- Purpose: fixed buoyancy in the port bow of a small boat, at least 2.7 litres, to help it float when flooded.
- Datum: the front face of a bulkhead, on the centreline, at the height of the keel's inner face.
- It is held by that bulkhead alone. An opening 130 mm wide, centred in the bulkhead, must stay clear right through to the bow, for an arm to reach screws there.
- The deck's underside is about 210 mm up at the bulkhead, and 199 mm at 290 mm forward.
- The hull's side is about 212 mm off the centreline at the bulkhead, 79 mm up. It closes in to about 149 mm at 290 mm forward, 138 mm up.
- Metalwork under the deck begins 296 mm forward.
- It may lie in fresh water for days.
- 150 a year.

Closed-cell foam keeps its lift when wet, and it can be sawn. I keep every face flat, so the block needs only straight cuts and no mould.

The inner face stands 65 mm off the centreline, level with the edge of the arm's opening. From there the block reaches 206 mm at the bulkhead. The outer end is mitred by 12 degrees to follow the closing hull, which brings it to 147 mm at the front.

The section tapers too, from 127 mm high at the bulkhead to 61 mm at the front, 276 mm ahead. It stays a few millimetres clear of deck and hull, so shells that vary in thickness do not press on it.

The volume is about 3.0 litres. The tall, wide end is glued to the bulkhead, which gives the largest glue face where the block is held.

CAD program (build123d, mm):

```python
"""Port bow foam. x runs aft from the bulkhead's front face, -y is port, and z = 0 lies 67 mm below the keel's inner face."""

import math
from build123d import *

FORE_X = 456
REACH_W = 130
BOW_FOAM, BOW_FOAM_Y, BOW_FOAM_MITRE = [(180, 202), (FORE_X, 146), (FORE_X, 273), (180, 263)], 206, 12  # x z


def make_starboard_bow_foam():
    with BuildPart() as foam:
        with BuildSketch(Plane.XZ.offset(-REACH_W / 2)):
            Polygon(*[(x - FORE_X, z) for x, z in BOW_FOAM], align=None)
        extrude(amount=BOW_FOAM_Y, dir=(0, 1, 0))
        split(bisect_by=Plane((0, BOW_FOAM_Y, 0), z_dir=(math.tan(math.radians(BOW_FOAM_MITRE)), -1, 0)))
    return foam.part


with BuildPart() as foam:
    add(mirror(make_starboard_bow_foam(), Plane.XZ, mode=Mode.PRIVATE))

result = foam.part
```
